- Joins a robot's elbow drive to its forearm and holds four motors. Datum: the forearm's axis, x forward, y left, z up. The elbow axis lies along y at (x, z) = (0, −300).
- Elbow reducer, seated at y = 100 from the right: flange 325, spigot 280, twenty M12 on 303.
- Elbow motor, same axis, at y = 145 from the left: pilot 114.3, four M12 on 200.
- Three wrist motors behind x = 120: pilot 95, four M8 on 130, at (y, z) = (0, 0), (131, 33) and (−112, 75).
- Two gears, 206 across, run in oil on the forearm's axis; pinions of 72 sit on the outer motors. The rear gear's bearing, 80 × 16, is let in from the front to x = 134.
- Forearm at x = 285: spigot 210, twelve M12 on 238, one 10 dowel at (y, z) = (−119, 0).
- Also screwed on: two harness brackets at the rear, two M8 each; two conduit clamps, one M8 each; equipment on top, four M8 at 24 × 100, and on the left, one M10. A reamed 6 hole takes the pin that sets the elbow's zero.
- End buffers push with 110 kN at radius 218 about the elbow, 80.5° forward and 48.5° back of straight up.
- Elbow torque 4.3 kN m held, 10.6 peak. Keep it light: the shoulder carries it.
- 1,500 a year.

Weight here loads the shoulder at more than a metre, so I cast it in A356 and have it aged to T6. Sand casting with cores suits 1,500 a year and gives the closed gear room.

Two drums make the part: one of 178 radius round the elbow reducer, and a gear case round the forearm's axis. Between them runs a hollow web, a closed box with side walls of 18 and 20, which carries the elbow's torque better than open ribs. Its core comes out through one 55 hole, closed by a cap.

The front mouth is bored to 210, so it pilots the forearm and also lets the 206 gears pass. Two lobes on the gear case cover the pinions.

The stop lugs would be cantilevers on a thin drum. The front one therefore lies in the web, and the rear one has a buttress into the web and up to the drum's end wall. All motor and reducer seats are machined, since they set gear centres.

The part in CadQuery (millimetres):

```python
"""Elbow housing."""

import math
import cadquery as cq

ELBOW_OFFSET = 300
RANGES = {"elbow": (-86, 90)}
STOCK = 4  # machining stock on castings
LEAD_IN = 0.8
SLIDE = 0.02
PITCH = {3: 0.5, 4: 0.7, 5: 0.8, 6: 1, 8: 1.25, 10: 1.5, 12: 1.75, 16: 2, 20: 2.5}
X, Y, Z = (1, 0, 0), (0, 1, 0), (0, 0, 1)


def polar(r, angle):
    return r * math.cos(math.radians(angle)), r * math.sin(math.radians(angle))


def ring(circle, count, start=0.0):
    return [polar(circle / 2, start + 360 * k / count) for k in range(count)]


def corners(x, y):
    return [(x, y), (-x, y), (-x, -y), (x, -y)]


MAIN_MOTOR = {"pilot": 114.3, "circle": 200, "bolt": 12}
WRIST_MOTOR = {"pilot": 95, "circle": 130, "bolt": 8}
ELBOW = {"od": 325, "spigot": 280, "circle": 303, "bolts": 20}
WRIST_PINION, WRIST_GEAR = (2, 34), (2, 101)  # 14 m/s at most, in the elbow's oil bath


def centres(a, b):
    return a[0] * (a[1] + b[1]) / 2


OVERRUN = 2.5
LUG_W, LUG_R = 32, 238
ELBOW_BUFFER = {"length": 90, "angle": 25}  # pressed to half, 110 kN and 1.25 kJ: forearm and load at about 80% of full speed
ELBOW_STOP = 194
ELBOW_STOP_Y = 66
ZERO_D = 6
CORE_PLUG_D, CORE_PLUG_T = 65, 8
MOTOR_WALL = 45
ELBOW_SEAT, ELBOW_RIM, ELBOW_R = 100, 20, 178
GEARBOX_REAR, GEARBOX_WALL, GEARBOX_FRONT, GEARBOX_MOUTH = 120, 150, 285, 210
WRIST_MOTOR_ANGLES = {"roll": 14, "bend": 146}
GEARBOX_R, LOBE, LOBE_FRONT = 136, 124, {"roll": 234, "bend": 206}
ROOT_CIRCLE = 238
ROOT_BOLTS = 12
ROOT_DOWEL = [(-ROOT_CIRCLE / 2, 0)]
WAYS = {"+X": ((1, 0, 0), (0, 1, 0)), "-X": ((-1, 0, 0), (0, 1, 0)), "+Y": ((0, 1, 0), (1, 0, 0)), "-Y": ((0, -1, 0), (1, 0, 0)), "+Z": ((0, 0, 1), (1, 0, 0)), "-Z": ((0, 0, -1), (1, 0, 0))}


def facing(way, x=0.0, y=0.0, z=0.0):
    """The place of a face that looks that way."""
    return cq.Location(cq.Plane(origin=(x, y, z), xDir=WAYS[way][1], normal=WAYS[way][0]))


def turn(axis, angle):
    return cq.Location((0, 0, 0), axis, angle)


def down(depth):
    return cq.Location((0, 0, -depth))


def up(height):
    return cq.Location((0, 0, height))


def resampled(flat, steps, count):
    """Rows of numbers at even steps, on curves that pass through the given ones and never overshoot them: a loft through uneven sections bulges."""
    rates = [[(v - u) / h for u, v in zip(a, b)] for a, b, h in zip(flat, flat[1:], steps)]
    slopes = [rates[0], *([2 * p * q / (p + q) if p * q > 0 else 0 for p, q in zip(a, b)] for a, b in zip(rates, rates[1:])), rates[-1]]
    out = []
    for i in range(count):
        s, k = i * sum(steps) / (count - 1), 0
        while k < len(steps) - 1 and s > steps[k]:
            s, k = s - steps[k], k + 1
        t, h = s / steps[k], steps[k]
        out.append([(1 + 2 * t) * (1 - t) ** 2 * a + t * (1 - t) ** 2 * h * p + t * t * (3 - 2 * t) * b + t * t * (t - 1) * h * q for a, b, p, q in zip(flat[k], flat[k + 1], slopes[k], slopes[k + 1])])
    return out


def contoured(outlines):
    """A smooth solid through closed outlines (x, z), one at each y."""
    flat = [(y, *(v for point in points for v in point)) for y, points in outlines.items()]
    steps = [math.hypot(b[0] - a[0], math.dist(a[1:], b[1:]) / math.sqrt(len(a) // 2)) for a, b in zip(flat, flat[1:])]
    wires = []
    for y, *v in resampled(flat, steps, 2 * len(flat)):
        p = [cq.Vector(x, y, z) for x, z in zip(v[::2], v[1::2])]
        first, last = (p[1] - p[-1]) * 0.5, (p[0] - p[-2]) * 0.5
        wires.append(cq.Wire.assembleEdges([
            cq.Edge.makeSpline(p, tangents=[first, last], parameters=list(range(len(p))), scale=False),
            cq.Edge.makeSpline([p[-1], p[0]], tangents=[last, first]),
        ]))
    return cq.Solid.makeLoft(wires)


def outline(points):
    """A flat shape through corners (x, y), or (x, y, radius) where one is rounded."""
    sketch = cq.Sketch().polygon([p[:2] for p in [*points, points[0]]])
    for x, y, radius in (p for p in points if len(p) == 3):
        sketch = sketch.reset().vertices(cq.selectors.NearestToPointSelector((x, y, 0))).fillet(radius)
    return sketch.reset()


def spun(points, at=cq.Location()):
    """A solid of revolution about z through corners (r, z), or (r, z, radius) where one is rounded."""
    return cq.Workplane("XZ").placeSketch(outline(points)).revolve(360, (0, 0, 0), (0, 1, 0)).val().moved(at)


def rod(d, z0, z1, at):
    return spun([(0, z0), (d / 2, z0), (d / 2, z1), (0, z1)], at)


def boss(d, depth, at, draft=3, edge=3):
    """A drafted round boss whose top, d across, lies at that place."""
    return spun([(0, -depth), (d / 2 + depth * math.tan(math.radians(draft)), -depth), (d / 2, 0, edge), (0, 0)], at)


def pad(w, h, depth, at, r=10, draft=3, edge=3):
    """A drafted block with round corners whose top, w by h, lies at that place."""
    grow = depth * math.tan(math.radians(draft))
    foot = cq.Sketch().rect(w + 2 * grow, h + 2 * grow).vertices().fillet(r + grow).reset()
    block = cq.Workplane("XY", origin=(0, 0, -depth)).placeSketch(foot).extrude(depth, taper=draft)
    return block.faces(">Z").edges().fillet(edge).val().moved(at)


def raised(points, height, at, draft=1.5, edge=4):
    """A drafted block that stands at that place, on an outline through rounded corners (x, y, radius)."""
    block = cq.Workplane("XY").placeSketch(outline(points)).extrude(height, taper=draft)
    return block.faces(">Z").edges().fillet(edge).val().moved(at)


DRILL_POINT, JIG_POINT = math.tan(math.radians(20)) / 2, math.tan(math.radians(31)) / 2


def placed(tool, at, points):
    return [tool.moved(at * cq.Location((x, y, 0))) for x, y in points]


def flat_face(at, w, h, height):
    return [cq.Workplane("XY").box(w, h, height, centered=(True, True, False)).val().moved(at)]


def seat(at, d, height, fit=False, points=((0, 0),)):
    r, h = d / 2, height
    mouth = [(r, h - LEAD_IN), (r + LEAD_IN + 0.2, h + 0.2), (0, h + 0.2)] if fit else [(r, h), (0, h)]
    return placed(spun([(0, 0), (r, 0), *mouth]), at, points)


def port(at, points, length, thread=11):
    """A grease or oil hole, closed by a taper plug M10 x 1."""
    tool = spun([(0, 3), (5, 3), (5, -thread), (4.5, -thread), (4.5, -length), (0, -length - 9 * DRILL_POINT)])
    return placed(tool, at, points)


def tapped(at, points, size, depth, drilled_depth=0):
    r, core, deep = size / 2, (size - PITCH[size]) / 2, drilled_depth or depth + 3 * PITCH[size]
    tool = spun([(0, 0.1), (r, 0.1), (r, -depth), (core, -depth), (core, -deep), (0, -deep - 2 * core * DRILL_POINT)])
    return placed(tool, at, points)


def drilled(at, points, d, depth, point=DRILL_POINT):
    return placed(spun([(0, 0.1), (d / 2, 0.1), (d / 2, -depth), (0, -depth - d * point)]), at, points)


def machine(part, cuts, holes):
    """Cuts the features out of the part: faces and seats in turn, then all holes."""
    for tools in cuts:
        part = part.cut(cq.Workplane("XY").newObject(tools), clean=False)
    return part.cut(cq.Workplane("XY").newObject([tool for tools in holes for tool in tools]), clean=False)


def case_bolts(reducer):
    return ring(reducer["circle"], reducer["bolts"], 180 / reducer["bolts"])


def motor_bolts(motor):
    return ring(motor["circle"], 4, 45)


def zero_hole(at, depth=10):
    return drilled(at, [(0, 0)], ZERO_D, depth, point=JIG_POINT)


def lug_angles(stop, buffer, first, last):
    """Where the two lugs stand on a link that turns from first to last."""
    return stop - buffer["angle"] - last - OVERRUN, stop + buffer["angle"] - first + OVERRUN


STRAP_SCREWS, ABREAST = [(12, 0), (36, 0)], [(16, -12), (16, 12)]


def motor_seat(at, motor, wall):
    return seat(at * down(wall), motor["pilot"], wall, fit=True)


def motor_threads(at, motor, thread):
    return tapped(at, motor_bolts(motor), motor["bolt"], thread, thread + 3)


ELBOW_AT = facing("-Y", 0, ELBOW_SEAT, -ELBOW_OFFSET)
ELBOW_MOTOR_AT = facing("+Y", 0, ELBOW_SEAT + MOTOR_WALL, -ELBOW_OFFSET)
ROOT_AT = facing("+X", GEARBOX_FRONT)
WRIST_MOTORS = {**{name: polar(centres(WRIST_PINION, WRIST_GEAR), angle) for name, angle in WRIST_MOTOR_ANGLES.items()}, "twist": (0, 0)}
WRIST_MOTOR_AT = {name: facing("-X", GEARBOX_REAR, y, z) for name, (y, z) in WRIST_MOTORS.items()}
FAR_STRAP_AT = facing("-X", GEARBOX_REAR - STOCK, -40, -88) * turn(Z, 180)
REAR_STRAP_AT = facing("-X", GEARBOX_REAR - STOCK, -8, -133) * turn(Z, -90)
TOP_PAD_AT, TOP_RIB_AT = facing("+Z", 226, 5, 152), facing("+Z", 166, -14, 176)
CLAMP_PADS = [turn(X, 38) * facing("+Y", 266, 142, 0) * turn(Z, 20), facing("+Y", -60, 142, -428) * turn(Z, -48)]
ELBOW_WEB = {
    ELBOW_RIM + 6: [(-120, -260), (-70, -150), (40, -100), (130, -60), (200, -20), (262, -50), (262, -140), (215, -240), (150, -350), (0, -380)],
    90: [(-118, -260), (-68, -152), (41, -103), (131, -62), (199, -23), (258, -52), (257, -140), (211, -239), (147, -348), (0, -377)],
    120: [(-110, -260), (-62, -158), (44, -110), (132, -68), (194, -32), (240, -58), (238, -138), (196, -234), (138, -340), (0, -368)],
    134: [(-90, -260), (-48, -174), (52, -128), (136, -84), (182, -54), (212, -72), (210, -134), (172, -226), (120, -324), (0, -348)],
}
WEB_ROOM = {
    ELBOW_RIM + 24: [(90, -220), (92, -140), (136, -90), (196, -60), (238, -80), (241, -138), (197, -232), (140, -280)],
    88: [(90, -220), (92, -140), (137, -92), (194, -62), (235, -82), (238, -138), (192, -231), (138, -278)],
    114: [(92, -220), (96, -144), (138, -98), (184, -72), (212, -88), (214, -135), (174, -226), (130, -270)],
}
WEB_PLUG_AT = facing("-Y", 183, ELBOW_RIM + 6 + CORE_PLUG_T, -183)
ELBOW_ZERO_AT = cq.Location((0, ELBOW_STOP_Y, -ELBOW_OFFSET)) * turn(Y, ELBOW_STOP) * up(ELBOW_R + 12)
CAP_AT = facing("+Y", 84, 140, -148)
ELBOW_PORTS = [
    port(ELBOW_MOTOR_AT * down(7), ring(212, 4), 30),
    *(port(facing("+X", LOBE_FRONT[name]), [polar(166, angle)], 20) for name, angle in WRIST_MOTOR_ANGLES.items()),
    port(turn(X, -15) * facing("-Z", 200, 0, -GEARBOX_R - 4.5), [(0, 0)], 26),
]
ELBOW_CUTS = [
    seat(facing("-Y", 0, ELBOW_RIM, -ELBOW_OFFSET), 2 * ELBOW_R + 8, STOCK + 1),
    seat(ELBOW_AT, ELBOW["od"] + 4, STOCK + 1),
    seat(ELBOW_AT * down(14), 38, STOCK + 1, points=motor_bolts(MAIN_MOTOR)),
    seat(ELBOW_AT * down(14), ELBOW["spigot"], 14, fit=True),
    seat(WEB_PLUG_AT, CORE_PLUG_D, CORE_PLUG_T + 5),
    flat_face(ELBOW_MOTOR_AT, 190, 190, STOCK + 1),
    motor_seat(ELBOW_MOTOR_AT, MAIN_MOTOR, 27),
    seat(ROOT_AT, 2 * GEARBOX_R + 12, STOCK + 1),
    seat(ROOT_AT * down(24), GEARBOX_MOUTH, 24, fit=True),
    seat(facing("+X", GEARBOX_WALL), 104, STOCK + 1),
    seat(facing("+X", GEARBOX_WALL - 16), 80 + SLIDE, 16, fit=True),
    flat_face(facing("-X", GEARBOX_REAR, 0, 60), 420, 236, STOCK + 1),
    *(motor_seat(WRIST_MOTOR_AT[name], WRIST_MOTOR, 28) for name in WRIST_MOTOR_ANGLES),
    seat(WRIST_MOTOR_AT["twist"] * down(6), WRIST_MOTOR["pilot"], 6, fit=True),
    seat(WRIST_MOTOR_AT["twist"] * down(16), 72, 11),
]
ELBOW_HOLES = [
    tapped(ELBOW_AT, case_bolts(ELBOW), 12, 23),
    motor_threads(ELBOW_MOTOR_AT, MAIN_MOTOR, 24.7),
    tapped(ROOT_AT, ring(ROOT_CIRCLE, ROOT_BOLTS, 15), 12, 27, 30),
    drilled(ROOT_AT, ROOT_DOWEL, 10, 12),
    *(motor_threads(at, WRIST_MOTOR, 16) for at in WRIST_MOTOR_AT.values()),
    tapped(TOP_PAD_AT, corners(12, 50), 8, 12),
    tapped(CAP_AT, [(0, 0)], 10, 13, 16),
    tapped(FAR_STRAP_AT, STRAP_SCREWS, 8, 16, 19),
    tapped(REAR_STRAP_AT, ABREAST, 8, 16, 19),
    *(tapped(at, [(0, 0)], 8, 14) for at in CLAMP_PADS),
    zero_hole(ELBOW_ZERO_AT),
]


def elbow_outer():
    rear, top = GEARBOX_REAR - STOCK, ELBOW_SEAT + MOTOR_WALL
    part = cq.Workplane(obj=spun([(0, rear), (GEARBOX_R + 6, rear), (GEARBOX_R + 4, 246, 20), (GEARBOX_R, 258), (GEARBOX_R, GEARBOX_FRONT + STOCK), (0, GEARBOX_FRONT + STOCK)], facing("+X") * turn(Z, 200)))
    for name, front in (("roll", LOBE_FRONT["roll"]), ("bend", GEARBOX_WALL + 2)):
        part = part.union(pad(LOBE, LOBE, front - rear, facing("+X", front, *WRIST_MOTORS[name]), r=26, draft=2, edge=10))
    part = (
        part
        .union(pad(LOBE + 20, LOBE + 20, 56, facing("+X", rear + 56, *WRIST_MOTORS["roll"]), r=22, draft=2, edge=4))  # the step behind the roll pinion's lobe
        .union(boss(LOBE - 4, 66, facing("+X", LOBE_FRONT["bend"], *WRIST_MOTORS["bend"]), draft=1, edge=14))
        .union(pad(56, 136, 50, TOP_PAD_AT, r=8))  # the equipment pad
        .union(pad(44, 116, 70, TOP_RIB_AT, r=8, edge=6))  # the rib between the motors
        .union(contoured(ELBOW_WEB))
        .union(spun([(0, ELBOW_RIM - STOCK), (ELBOW_R + 1, ELBOW_RIM - STOCK), (ELBOW_R - 3, top - 7, 12), (0, top - 7)], facing("+Y", z=-ELBOW_OFFSET) * turn(Z, 120)))
        .union(pad(184, 184, 20, ELBOW_MOTOR_AT * up(STOCK), r=36))
        .union(spun([(0, -36), (50, -36), (42, 24, 8), (30, 24, 3), (28, 0, 4), (0, 0)], CAP_AT))  # the equipment boss
    )
    # The front stop lug lies in the web; the rear one has a buttress that runs into the web and up to the drum's end wall.
    front_lug, rear_lug = (down(ELBOW_OFFSET) * turn(Y, angle - 90) * facing("+Y", y=ELBOW_RIM + 2) for angle in lug_angles(ELBOW_STOP, ELBOW_BUFFER, *(-end for end in RANGES["elbow"][::-1])))
    lug = [(LUG_R + 4, -LUG_W / 2 - 6, 20), (LUG_R + 4, LUG_W / 2, 8), (ELBOW_R + 6, LUG_W / 2, 16), (*polar(ELBOW_R - 10, 20), 8), (100, 0, 8)]
    part = (
        part
        .union(raised([*lug, (*polar(ELBOW_R, -24), 8)], ELBOW_BUFFER["length"] + 2, front_lug))
        .union(raised([(x, -y, r) for x, y, r in [(*polar(ELBOW_R + 4, -56), 8), *lug[::-1]]], top - ELBOW_RIM - 15, rear_lug))
        .union(boss(24, 18, ELBOW_ZERO_AT))
    )
    for at in CLAMP_PADS:
        part = part.union(boss(34, 26, at))
    return part


def elbow_rooms():
    """The gear room, the hollow of the web and the reducer's pocket."""
    floor, bore, through, mouth = GEARBOX_WALL - STOCK, WRIST_MOTOR["pilot"] / 2 - STOCK, GEARBOX_REAR - 14, GEARBOX_MOUTH / 2 - STOCK
    gears = cq.Workplane(obj=spun([(0, through), (32, through), (32, GEARBOX_WALL + STOCK), (48, GEARBOX_WALL + STOCK), (49, floor), (120, floor, 8), (120, 236, 8), (mouth + STOCK + 1.5, 246), (mouth + STOCK + 1.5, 262), (mouth, 266), (mouth, 300), (0, 300)], facing("+X") * turn(Z, -90)))
    for name in WRIST_MOTOR_ANGLES:
        gears = gears.union(spun([(0, through), (bore, through), (bore, floor), (52, floor), (50, LOBE_FRONT[name] - 14, 6), (0, LOBE_FRONT[name] - 14)], facing("+X", 0, *WRIST_MOTORS[name])))
    web = (
        cq.Workplane(obj=contoured(WEB_ROOM))
        .cut(rod(2 * ELBOW_R + 10, 0, 130, facing("+Y", z=-ELBOW_OFFSET) * turn(Z, 120)))
        .cut(rod(2 * GEARBOX_R + 16, GEARBOX_REAR - 6, 300, facing("+X") * turn(Z, 200)))
        .union(rod(CORE_PLUG_D - 10, -30, 24, WEB_PLUG_AT))
    )
    flange, spigot = ELBOW["od"] / 2 + 4, ELBOW["spigot"] / 2 - STOCK
    pocket = cq.Workplane(obj=spun([(0, -100), (flange + 2, -100), (flange, -STOCK, 3), (spigot, -STOCK), (spigot - 1, 20, 4), (53, 20), (52, 60), (0, 60)], ELBOW_AT * turn(X, 180)))
    for x, y in motor_bolts(MAIN_MOTOR):  # for the motor's threads
        pocket = pocket.cut(boss(32, 14, ELBOW_AT * cq.Location((x, y, -10))))
    return gears, web, pocket


part = elbow_outer()
for room in elbow_rooms():
    part = part.cut(room)

result = machine(part, ELBOW_CUTS, ELBOW_PORTS + ELBOW_HOLES)
```
